People lift a surveying instrument, and sometimes its whole tripod with it, by a grip between two plastic handle legs whose inner faces are 114 mm apart. Design the bar inside that grip for 420 N in the middle, jolts included. A rubber sleeve, 3 mm thick and six-sided, about 35 × 34 mm outside, slides over it. At each end two M4 × 12 screws come through a 2.8 mm wall; their centres are 12.5 mm apart fore and aft, and 3 mm in height. 3,000 instruments are built a year, one bar in each.

The section is the same from end to end, so an extrusion in 6063-T6, sawn to 114 mm, needs only its threads added. It follows the sleeve's inside, about 29 × 28 mm, and its six-sided shape keeps the rubber from turning in the hand.

A 1.8 mm wall is enough. 420 N in the middle of 114 mm makes 12 N m, and this section sees about 13 MPa. A solid bar would only add weight at the very top of the instrument.

Two 8 mm round cores run through the hollow where the screws come, tied to the walls by a sloping 2 mm web. Each is tapped M4, 11 mm deep, at both ends; the screws reach 9.2 mm into it. With two screws an end, the bar cannot roll between the legs.

The model, in FreeCAD:

```python
"""Handle bar: x runs along it from its middle; y (to the rear) and z (up) start where the instrument's two axes cross."""

import math
import FreeCAD as App
import Part
from FreeCAD import Vector

BOTH = (-1, 1)  # the bar's two ends
PITCH = {1.6: 0.35, 2: 0.4, 2.5: 0.45, 3: 0.5, 4: 0.7, 5: 0.8, 6: 1, 8: 1.25}

GRIP_X = 57
GRIP = [(52, 117.3, 3.5), (60.2, 128, 5), (55, 146.8, 4), (27, 140.4, 7), (24, 122, 6), (31, 111.8, 5)]
GRIP_T = 3
BAR_SCREWS = [(35.5, 127), (48, 130)]


def sketch(corners):
    """The face inside a polygon with rounded corners."""
    spots = [Vector(-GRIP_X, c[0], c[1]) for c in corners]
    runs, edges = [], []
    for k, (p, corner) in enumerate(zip(spots, corners)):
        radius = corner[2] if len(corner) > 2 else 0
        if not radius:
            runs.append([p])
            continue
        a = (spots[k - 1] - p).normalize()
        b = (spots[(k + 1) % len(spots)] - p).normalize()
        half = math.acos(a.dot(b)) / 2
        middle = (a + b).normalize()
        runs.append([
            p + a * (radius / math.tan(half)),
            p + middle * (radius / math.sin(half) - radius),
            p + b * (radius / math.tan(half)),
        ])
    for run, following in zip(runs, runs[1:] + runs[:1]):
        if len(run) > 1:
            edges.append(Part.Arc(*run).toShape())
        edges.append(Part.LineSegment(run[-1], following[0]).toShape())
    return Part.Face(Part.Wire(edges))


def inset(corners, by, rounding):
    """A polygon moved inward by one size; its corner radii shrink by rounding."""
    spots = [Vector(c[0], c[1], 0) for c in corners]
    moved = []
    for k, (p, corner) in enumerate(zip(spots, corners)):
        a = (p - spots[k - 1]).normalize()
        b = (spots[(k + 1) % len(spots)] - p).normalize()
        turn = a.cross(b).z
        p = p + (b - a) * (by / turn)
        moved.append((p.x, p.y, max(corner[2] - rounding, 0.5)))
    return moved


def pad(corners):
    """Extrudes an outline along the whole bar."""
    return sketch(corners).extrude(Vector(2 * GRIP_X, 0, 0))


def posts(places, d):
    """Round bosses along the whole bar, d across."""
    return [Part.makeCylinder(d / 2, 2 * GRIP_X, Vector(-GRIP_X, y, z), Vector(1, 0, 0)) for y, z in places]


def tap(at, way, d, depth):
    """The cutters of a tapped hole: the thread, its drill and the drill's tip."""
    core, deep = d - PITCH[d], depth + 2 * PITCH[d]
    return [
        Part.makeCylinder(d / 2, depth, at, way),
        Part.makeCylinder(core / 2, deep, at, way),
        Part.makeCone(core / 2, 0, 0.3 * core, at + way * deep, way),
    ]


def handle_bar_profile():
    (y0, z0), (y1, z1) = BAR_SCREWS
    shell = pad(inset(GRIP, GRIP_T, GRIP_T)).cut(pad(inset(GRIP, GRIP_T + 1.8, 2.5)))
    web = pad([(y0 - 7, z0 - 2.7), (y1 + 7, z1 + 0.7), (y1 + 7, z1 + 2.7), (y0 - 7, z0 - 0.7)])
    return shell.multiFuse([web] + posts(BAR_SCREWS, 8)).removeSplitter()


part = handle_bar_profile()
for s in BOTH:
    for y, z in BAR_SCREWS:
        for cutter in tap(Vector(s * GRIP_X, y, z), Vector(-s, 0, 0), 4, 11):
            part = part.cut(cutter)

result = part
Part.show(result)
```
